A toothed belt drives the winding ring of a bench coil winder. One of its pulleys must move to tension the belt, and to slacken it when ring or belt is changed. This part carries that pulley's spindle in the head plate.

Distances are in mm, forward from the plate's front face.

- Plate: 12 thick, bore 31.
- Bearings: 6000 (10 x 26 x 8) from 4 to 12 and 698 (8 x 19 x 6) from -20 to -14; the inner rings turn.
- The belt wraps half the pulley. From its running position the belt must gain 9.5 of slack, and 2.5 must be left for taking up stretch.
- Each span pulls with 80 N, so 160 N act at 27.
- The setting is turned from the front with the pulley on, and locked from behind by a hand knob threaded M30 x 1.5.
- Yearly need: 150.

The belt has to change by 9.5 + 2.5 = 12 mm. Since it wraps half the pulley, each millimetre the pulley moves frees two of belt, so 6 mm of travel is enough. An eccentric gives twice its throw, hence bearing seats bored 3 mm off centre. One round part then replaces a slide with its guides.

It is turned and threaded from free-cutting steel, bored from both ends and blackened. The outside is 30.95 in the 31 bore.

The throw sets the collar's size: at 36 across it leaves 18 - 13 - 3 = 2 mm beside the front bearing, and still overlaps the plate's bore by 2.5 all round.

The belt tries to turn the eccentric with at most 160 × 3 = 480 N mm, which the knob's clamping must hold; that is to be tested. Two 3 mm holes in the collar take a hook spanner. They sit behind the front bearing's seat, where there is more metal.

The part in CadQuery (millimetres):

```python
"""Tension eccentric."""

import math
import cadquery as cq

KM6_BORE = 30
KM_PITCH = 1.5
B698_OUTSIDE, B698_WIDE = 19, 6  # ISO 15
B6000_OUTSIDE, B6000_WIDE = 26, 8
HEAD_T = 12


def polar(centre, radius, degrees):
    return (centre[0] + radius * math.cos(math.radians(degrees)), centre[1] + radius * math.sin(math.radians(degrees)))


TENSION_THROW = 3
TENSION_COLLAR = 36
CARTRIDGE_W = (-20, 12)
SPANNER_HOLE, SPANNER_DEPTH, SPANNER_W = 3, 2.5, 2.2  # for a hook spanner with a pin
TENSION_HOLES = (170, 250)
NOSE_W, FRONT_BEARING_W = CARTRIDGE_W[1], CARTRIDGE_W[1] - B6000_WIDE  # every housing carries a 6000 close behind its overhung wheel
SEAT_END = 3 - HEAD_T
HOUSING_SEAT = 31
SEAT_PLAY = 0.05
END_PLAY = 0.05
SHOULDER_698 = 17


def turned(profile):
    """Revolves a closed profile of (diameter, z) about z."""
    return cq.Workplane("XZ").polyline([(d / 2, z) for d, z in profile]).close().revolve(360, (0, 0, 0), (0, 1, 0))


def bore(d, z0, z1):
    """A tool for the eccentric bore, from z0 to z1."""
    return cq.Workplane("XY", origin=(-TENSION_THROW, 0, z0)).circle(d / 2).extrude(z1 - z0)


def spanner_hole(collar, angle):
    """In an eccentric's collar, so that it can be set with its wheel in place."""
    start = (*polar((0, 0), collar / 2, angle), SPANNER_W)
    inward = (*polar((0, 0), -1, angle), 0)
    return cq.Workplane(cq.Plane(start, (0, 0, 1), inward)).circle(SPANNER_HOLE / 2).extrude(SPANNER_DEPTH)


rear, front = CARTRIDGE_W
root = KM6_BORE - 1.4 * KM_PITCH
seat = HOUSING_SEAT - SEAT_PLAY

result = turned([
    (0, rear),
    (KM6_BORE - 2, rear),
    (KM6_BORE, rear + 1),
    # the groove in which the thread ends
    (KM6_BORE, SEAT_END - 2 * KM_PITCH),
    (root, SEAT_END - 1.3 * KM_PITCH),
    (root, SEAT_END),
    (seat, SEAT_END),
    (seat, 0),
    (TENSION_COLLAR, 0),
    (TENSION_COLLAR, front - 0.4),
    (TENSION_COLLAR - 0.8, front),
    (0, front),
])

# For a 6000 in the nose and a smaller bearing at the rear; each takes the thrust one way.
result = (
    result
    .cut(bore(SHOULDER_698, rear, NOSE_W))
    .cut(bore(B698_OUTSIDE, rear, rear + B698_WIDE + END_PLAY))
    .cut(bore(B6000_OUTSIDE, FRONT_BEARING_W, NOSE_W))
)

for a in TENSION_HOLES:
    result = result.cut(spanner_hole(TENSION_COLLAR, a))
```
